- Presses a wrist's flat tang onto the floor of a channel at a robot forearm's tip. In mm from the channel's dowel, X towards the open end.
- Channel: 16 wide, from X −25.5, with 3.2 corner radii there, to the open end at X 19.5.
- Headroom above the tang: 4.5, and nothing may stand out.
- Screws: two M4 countersunk, heads 8.96 across, at X −12 and 12.
- Dowel: 3 diameter, level with the tang's top. For shipping, the tang is absent and the plate lies on the channel's floor, with the dowel standing 3 up into it.
- Load from the wrist: 5 N, and about 1 N m of twist from its overhang.
- High vacuum: no closed pockets.
- Yearly need: 600.

The plate fills the headroom exactly at 4.5 mm, so it ends flush. It is 44.6 x 15 mm, which leaves 0.5 mm at each side and 0.4 mm at the closed end, where its corners are rounded to 3 mm to suit the channel.

Countersinks 9.6 mm across let the screw heads sit about 0.3 mm below the surface. I choose 304 stainless, milled from flat bar, because the cones are tightened again at every wrist change and would wear in a soft metal.

For shipping without a tang, a blind hole 3.5 mm wide and 3.4 mm deep clears the dowel by 0.4 mm at its end. Against the tang that hole would be a closed pocket. A groove 2 mm wide and 0.4 mm deep across the underside lets it pump down.

CAD program (CadQuery, mm):

```python
"""Clamp plate. Presses the tang on the channel's floor. Origin: underside, over the dowel."""

import cadquery as cq

EDGE_BREAK = 0.3
CORNER = 0.5  # radius of the corners at the open end
ARM_LENGTH = 333.5
TIP_SCREW_END = 7.5
TIP_SCREW_PITCH = 24
TANG_PIN_X = ARM_LENGTH - TIP_SCREW_END - TIP_SCREW_PITCH / 2
PLATE_LENGTH = 44.6
PLATE_WIDTH = 15
PLATE_THICK = 4.5
PLATE_RADIUS = 3
PLATE_CSK = 9.6
PLATE_PIN_HOLE, PLATE_PIN_DEPTH = 3.5, 3.4  # clears the dowel
PLATE_VENT = (2, 0.4)  # width and depth of the groove that lets that hole pump down
PLATE_END = ARM_LENGTH - TANG_PIN_X
PLATE_SCREWS = [(way * TIP_SCREW_PITCH / 2, 0) for way in (-1, 1)]
M4 = {"d": 4, "pitch": 0.7, "clear": 4.5, "insert": 4.9, "head": 7, "key": 3}

plate = (
    cq.Workplane("XY")
    .box(PLATE_LENGTH, PLATE_WIDTH, PLATE_THICK, centered=(False, True, False))
    .translate((PLATE_END - PLATE_LENGTH, 0, 0))
    .edges("|Z and <X")
    .fillet(PLATE_RADIUS)
    .edges("|Z and >X")
    .fillet(CORNER)
    .faces("|Z")
    .edges()
    .chamfer(EDGE_BREAK)
)
plate = (
    plate.faces(">Z")
    .workplane(origin=(0, 0, PLATE_THICK))
    .pushPoints(PLATE_SCREWS)
    .cskHole(M4["clear"], PLATE_CSK, 90)
)

pin_hole = cq.Workplane("XY").circle(PLATE_PIN_HOLE / 2).extrude(PLATE_PIN_DEPTH)
plate = (
    plate.cut(pin_hole)
    .edges(cq.selectors.NearestToPointSelector((0, 0, 0)))
    .chamfer(EDGE_BREAK)
)

vent = cq.Workplane("XY").box(PLATE_VENT[0], PLATE_WIDTH, PLATE_VENT[1], centered=(True, True, False))
result = plate.cut(vent)
```
